This part joins a vacuum supply, a valve, a pressure switch and a wafer chuck. Sizes in mm from a point on the chuck tube's axis, which runs along x; z is up.

- It hangs from a deck at z 15, by M3 screws at x ±9, y 3.
- The chuck's tube arrives from -x, on the axis, by an M5 fitting. The supply's M5 fitting points to +x at z -4, through a panel at x 15.
- The valve stands on the -y side, its middle at x 3. Its 2 mm ports are supply at z -4, chuck at 0 and vent at 4. Two M2.5 screws, 10 apart, sit at z 8.
- The vent takes an M5 filter on the +y side.
- The switch reads the chuck's pressure. It hangs underneath at x -4, with a 1.5 port and M2.5 screws at y ±5.
- 41 kPa below atmosphere, up to 10 l/min. 60 a year.

Separate tees and tubes would add joints that can leak, so one drilled block carries everything. It measures 28 x 16 x 26 mm and ends 1 mm short of the panel. 6061 mills easily, and its faces seal against the valve's and switch's gaskets.

Two galleries, 2.5 mm across, come in from opposite ends and stop just past the valve's ports. The supply's lies at z -4 and the chuck's at 0, with 1.5 mm of wall between them. Every passage is drilled straight from an outer face that a fitting or unit covers, so none needs a plug.

The switch's hole rises from below into the chuck's gallery only. The filter's M5 hole meets the valve's vent port in the middle of the block.

The deck screws stand 3 mm off the middle line, which keeps their threads clear of the valve's screw holes. The block is anodised, with masked areas left bare.

The part in CadQuery (millimetres):

```python
"""Manifold. Its origin is on the outlet gallery. Inlet at +x, outlet at -x, the valve on -y, the vent's filter on +y, the switch underneath."""

import cadquery as cq

DRILL_POINT = 0.3  # length of a 118 degree point, in diameters
PITCH = {2.5: 0.45, 3: 0.5, 5: 0.8}
SCREWS = {
    "Manifold screw": ("ISO4762", 3, 10),
    "Valve screw": ("ISO4762", 2.5, 16),
    "Switch screw": ("ISO4762", 2.5, 20),
}
THREAD_DEPTH = {  # of blind holes
    "Manifold screw": 6.5, "Valve screw": 5, "Switch screw": 5,
}
BASE_T = 10
SUPPORT_H = 100
DECK_Z = BASE_T + SUPPORT_H
PORT_Z = 95
PORT_DEPTH = 5.5
PASSAGE_D = 2.5
MANIFOLD_L = 28
MANIFOLD_W = 16
MANIFOLD_H = 26
MANIFOLD_SCREW_PITCH, MANIFOLD_SCREW_Y = 18, 3
VALVE_X, SWITCH_X = 3, -4  # from the manifold's middle
VALVE_PORT_D = 2
VALVE_PORT_PITCH = 4
VALVE_SCREW_PITCH, VALVE_SCREW_Z = 10, 8  # above the middle port
VALVE_PORT_Z = (-VALVE_PORT_PITCH, 0, VALVE_PORT_PITCH)  # supply, chuck, vent
AIR_FILTER_Z = 5
GALLERY_RUN_OUT = VALVE_PORT_D / 2 + 0.25
SWITCH_SCREW_PITCH = 10


def blind_hole(d, depth):
    return (
        cq.Workplane("XZ")
        .polyline([(0, 0), (d / 2, 0), (d / 2, -depth), (0, -depth - DRILL_POINT * d)])
        .close()
        .revolve(360, (0, 0, 0), (0, 1, 0))
    )


def tapped_hole(m, depth):
    d = m - PITCH[m]
    drilled = depth + 3 * PITCH[m]
    return (
        cq.Workplane("XZ")
        .polyline([
            (0, 0), (m / 2, 0), (m / 2, -depth), (d / 2, -depth),
            (d / 2, -drilled), (0, -drilled - DRILL_POINT * d),
        ])
        .close()
        .revolve(360, (0, 0, 0), (0, 1, 0))
    )


def screw_hole(name):
    return tapped_hole(SCREWS[name][1], THREAD_DEPTH[name])


def placed(hole, plane, origin, points=((0, 0),)):
    """The hole at each point of a face whose outward normal is the plane's."""
    return cq.Workplane(plane, origin=origin).pushPoints(points).eachpoint(hole.val(), True)


MANIFOLD_SCREWS = [(side * MANIFOLD_SCREW_PITCH / 2, MANIFOLD_SCREW_Y) for side in (-1, 1)]
SWITCH_SCREWS = [(side * SWITCH_SCREW_PITCH / 2, 0) for side in (-1, 1)]  # along y
VALVE_HOLES = [(side * VALVE_SCREW_PITCH / 2, VALVE_SCREW_Z) for side in (-1, 1)]
VALVE_PORTS = [(0, z) for z in VALVE_PORT_Z]


def gallery_depth(end):
    """From that end of the manifold to just past the valve's ports."""
    return MANIFOLD_L / 2 - end * VALVE_X + GALLERY_RUN_OUT


top = DECK_Z - PORT_Z
valve_face = (VALVE_X, -MANIFOLD_W / 2, 0)
switch_port = (SWITCH_X, 0, top - MANIFOLD_H)

manifold = (
    cq.Workplane("XY", origin=(0, 0, top - MANIFOLD_H))
    .box(MANIFOLD_L, MANIFOLD_W, MANIFOLD_H, centered=(True, True, False))
    .cut(placed(screw_hole("Manifold screw"), "XY", (0, 0, top), MANIFOLD_SCREWS))
)
for end, plane, z in ((1, "YZ", -VALVE_PORT_PITCH), (-1, "ZY", 0)):
    port = (end * MANIFOLD_L / 2, 0, z)
    manifold = (
        manifold
        .cut(placed(tapped_hole(5, PORT_DEPTH), plane, port))
        .cut(placed(blind_hole(PASSAGE_D, gallery_depth(end)), plane, port))
    )

valve_ports = (
    cq.Workplane("XZ", origin=valve_face)
    .pushPoints(VALVE_PORTS)
    .circle(VALVE_PORT_D / 2)
    .extrude(-MANIFOLD_W / 2)
)
manifold = (
    manifold
    .cut(valve_ports)
    .cut(placed(tapped_hole(5, PORT_DEPTH), "ZX", (VALVE_X, MANIFOLD_W / 2, AIR_FILTER_Z)))
    .cut(placed(blind_hole(PASSAGE_D, MANIFOLD_H - top), "YX", switch_port))
    .cut(placed(screw_hole("Switch screw"), "YX", switch_port, SWITCH_SCREWS))
    .cut(placed(screw_hole("Valve screw"), "XZ", valve_face, VALVE_HOLES))
)

result = manifold
```
